Body of an underwater lamp for 200 m depth (20 bar), fresh and sea water. Datum: the back face, distances along the beam in mm.
- LED module: 18 diameter, 6 high with its dome, 10 W. Its heat must reach the water.
- Window: glass disc 26.5 x 4, sealed on its inner face by an O-ring 22 x 1.5 and pressed on by a ring with an M28 x 1 inside thread, 9 long.
- A clamp of 30 bore and 10 width grips the body anywhere from 4 to 19.
- Lead: enters at the back centre through an M10 x 1.5 fitting with 10 of thread. It seals on a flat face of 15 diameter.
- Room: up to 50 long.
- Four lamps per vehicle, 160 a year.

Heat and pressure both favour a nearly solid body. I turn it from 6061 bar and hard anodise it. The LED sits on metal at 29 mm, and only a 5 mm wire hole runs back from there to the lead's port, so 10 W flows straight to the wet outside.

The outside is 30 mm from 4 to 27 mm, which covers the clamp's range. The back is rounded but keeps a 22 mm flat for the fitting's seal. The M10 port has 12.5 mm of thread.

At the front an M28 x 1 thread, with a relief behind it, takes the ring. The glass rests on a rim from 19 to 22.4 mm diameter at 36.2 mm. Water pressure loads that rim with about 9 MPa. The O-ring lies round the rim on a shelf 1.2 mm lower, so the 1.5 mm cord is squeezed by 20 per cent whenever the glass is home. The LED's dome stays 1.2 mm behind the glass.

CAD program (build123d, mm):

```python
"""Lamp body."""

from collections import namedtuple
from functools import cache
from build123d import *

BASE = (Align.CENTER, Align.CENTER, Align.MIN)
UP = (0, 0, 1)
PITCH = {1.6: 0.35, 2: 0.4, 2.5: 0.45, 3: 0.5, 4: 0.7, 5: 0.8, 6: 1, 8: 1.25, 10: 1.5, 14: 1.5}
Turned = namedtuple("Turned", "outer inner grooves", defaults=((), ()))
Drilled = namedtuple("Drilled", "at along d depth tap tap_depth sink reamed", defaults=(0, 0, 0, False))


def tapped(at, along, m, length, through=False):
    return Drilled(at, along, round(m - PITCH[m], 2 if m < 3 else 1), length if through else round(length + 1.6 * PITCH[m], 1), m, length)


def at(origin, z=UP, x=None):
    return Plane(origin, x_dir=x, z_dir=z).location


LAMP_D = 30
PORT_M = 10
LAMP_L = 27
LAMP_M = 28
LAMP_THREAD = 35
LAMP_SEAT = 36.2
LED_Z = 29
LAMP_BODY = Turned([(22, 0), (LAMP_D, 4, -4), (LAMP_D, LAMP_L), (LAMP_M, LAMP_L), (LAMP_M, LAMP_THREAD - 0.6), (26.8, LAMP_THREAD), (22.4, LAMP_THREAD), (22.4, LAMP_SEAT)],
                   [(5, 0), (5, LED_Z), (19, LED_Z), (19, LAMP_SEAT)], [(26.5, LAMP_L, 2)])
LAMP_PORT = tapped((0, 0, 0), UP, PORT_M, 12.5)


def half_section(sizes):
    """The half section of a turned piece, on the XZ plane."""
    first, last = sizes.outer[0][1], sizes.outer[-1][1]
    back = list(reversed(sizes.inner))
    back = ([] if back and back[0][1] == last else [(0, last)]) + back + ([] if back and back[-1][1] == first else [(0, first)])
    rim = [*sizes.outer, *back, sizes.outer[0][:2]]
    with BuildSketch(Plane.XZ) as section:
        with BuildLine():
            for a, b in zip(rim, rim[1:]):
                if len(b) == 3:
                    RadiusArc((a[0] / 2, a[1]), (b[0] / 2, b[1]), b[2])
                elif a[:2] != b[:2]:
                    Line((a[0] / 2, a[1]), (b[0] / 2, b[1]))
        make_face()
        for root, z, width in sizes.grooves:
            with Locations((root / 2, z)):
                Rectangle(10, width, align=Align.MIN, mode=Mode.SUBTRACT)
    return section.sketch


def drill(holes):
    """Drills, taps and countersinks the part that is being built."""
    for size in dict.fromkeys(h[2:] for h in holes):
        d, depth, tap, tap_depth, sink, _ = size
        with Locations(*[at(h.at, h.along) * Pos(0, 0, -0.2) for h in holes if h[2:] == size]):
            Cylinder(d / 2, depth + 0.2, align=BASE, mode=Mode.SUBTRACT)
            if tap:
                Cylinder(tap / 2, tap_depth + 0.2, align=BASE, mode=Mode.SUBTRACT)
            if sink:
                Cone(sink / 2 + 0.2, 0, sink / 2 + 0.2, align=BASE, mode=Mode.SUBTRACT)


@cache
def make_lamp_body():
    with BuildPart() as body:
        revolve(half_section(LAMP_BODY), Axis.Z)
        drill([LAMP_PORT])
    return body.part


result = make_lamp_body()
```
